Four battery blocks, 152 kg together, stand in a row on an aluminium tray inside a submersible. One of these parts at each end keeps the row from sliding and anchors the rod that holds it down.

Measured from the middle of the tray's floor:
- The last block ends at 365.5 mm; it is 256 mm wide.
- The heads of the tray's own screws begin at 399 mm, and 106 mm to each side of the centreline.
- An M8 rod stands upright on the centreline, 378.5 mm out. Its lower end is 10.5 mm above the floor.
- Endwise push: 1.5 kN, with the vehicle hanging on end.
- Upward pull on the rod: 750 N.
- Acid fumes are possible.
- 50 pieces a year.

A 25 mm square bar stands 0.5 mm clear of the block, with its middle exactly under the rod.

It is 180 mm of 6061, sawn off, bevelled along both lower edges and welded to the tray's floor. At that length its ends stay 16 mm inside the tray's screw heads. Two welds along its length carry the 1.5 kN at about 1 MPa. Beside the block there is no room for a fillet: one of 3 mm would stand 2.5 mm into the block. So the welds fill 4 mm bevels instead, and the one beside the block is dressed flush with the bar's face. With both edges bevelled, the bar fits at either end of the row, either way round.

The rod screws into an M8 thread, 18 mm deep, in the middle of the top face. It engages 14.5 mm, nearly two diameters, which is ample for 750 N. The hole is blind, so spilled acid cannot run through to the tray. It is tapped after welding, when heat can no longer distort it, and the bar is painted with the tray.

The model, in CadQuery:

```python
"""Battery stop. The origin is the middle of its underside, 378.5 mm out from the middle of the tray's floor; Y runs across the tray, Z up."""

import cadquery as cq

PITCH = {3: 0.5, 4: 0.7, 5: 0.8, 6: 1, 8: 1.25, 10: 1.5, 12: 1.75, 16: 2}
TAP_DRILL = {3: 2.5, 4: 3.3, 5: 4.2, 6: 5, 8: 6.8, 10: 8.5, 12: 10.2, 16: 14}

STOP = 25
STOP_L = 180
WELD_BEVEL = 4  # the welds fill it, and stay clear of the block


def tapped(at, size, depth):
    """A tapped hole down from a point, to be cut; threads are plain, at the major diameter."""
    radius = TAP_DRILL[size] / 2
    drilled = depth + 2 * PITCH[size]
    return (
        cq.Workplane("XZ", origin=at)
        .polyline([
            (0, 0),
            (size / 2, 0),
            (size / 2, -depth),
            (radius, -depth),
            (radius, -drilled),
            (0, -drilled - 0.6 * radius),
        ])
        .close()
        .revolve(360, (0, 0), (0, 1))
    )


result = (
    cq.Workplane("XY")
    .box(STOP, STOP_L, STOP, centered=(True, True, False))
    .faces("<Z")
    .edges("|Y")
    .chamfer(WELD_BEVEL)  # both lower edges, so it fits either way round
    .cut(tapped((0, 0, STOP), 8, 18))
)
```
